The lip seal of a robot's base joint needs a smooth face to run on, but the underside of the turning shoulder is crossed by the seams of its side covers. This piece gives the lip that face. With the joint axis and the shoulder's underside as datum, the shoulder has a hub of 68 mm diameter, four M3 threads on a 112 mm circle and a 6 mm dowel hanging down at 67 mm radius, midway between two of the threads; the lip, before it is bent, lies between 78.1 and 79.2 mm radius and is made for a face 1.5 mm down. The fixed base's rim begins at 81 mm radius and its top is also 1.5 mm down. The joint turns 350° at up to 145°/s, in dust and splashes, and we build 300 a year.

A flat ring does the job, laser cut from 1.5 mm 5052 sheet. That thickness puts its lower face exactly where the lip expects it.

The outside diameter is 160 mm. Unbent, the lip ends at 79.2 mm radius, which leaves it 0.8 mm of ring to spread on when pressed. A ring reaching past 81 mm would lie level with the base's rim and rub on it; this one keeps 1 mm away.

The bore of 68.4 mm centres the ring on the hub. Four 3.4 mm screw holes and a 6.6 mm hole for the dowel all lie well inside the lip's track, so nothing breaks the running face. Sealant between ring and shoulder closes the cover seams behind it.

Bare aluminium would wear under a lip that carries grit, so the ring is deburred and anodised black.

The part in build123d (millimetres):

```python
"""Seal ring. z = 0 is its lower face, on which the lip runs; the shoulder's underside lies at z = 1.5."""

import math
from types import SimpleNamespace as Sizes
from build123d import *

CLEAR = {3: 3.4, 4: 4.5, 5: 5.5, 6: 6.6}
BASE_STOP_R = 67
DOWEL_D = 6
SEAL_RING = Sizes(d=160, t=1.5, pcd=112, room=162)  # the unbroken face on which the lip of J1 runs
HUB_D = 68


def polar(r, angle, centre=(0, 0)):
    return centre[0] + r * math.cos(math.radians(angle)), centre[1] + r * math.sin(math.radians(angle))


def circle_of(d, count, start=0, centre=(0, 0)):
    return [polar(d / 2, start + 360 * k / count, centre) for k in range(count)]


def punch(d, points):
    with Locations(*points):
        Circle(d / 2, mode=Mode.SUBTRACT)


def disc(d, t, holes, centre=0):
    with BuildPart() as part:
        with BuildSketch() as face:
            Circle(d / 2)
            punch(CLEAR[3], holes)
            if centre:
                punch(centre, [(0, 0)])
        extrude(face.sketch, amount=t)
    return part.part


with BuildPart() as part:
    add(disc(SEAL_RING.d, SEAL_RING.t, circle_of(SEAL_RING.pcd, 4, 45), HUB_D + 0.4))
    with Locations((-BASE_STOP_R, 0)):
        Hole(CLEAR[DOWEL_D] / 2)

result = part.part
```
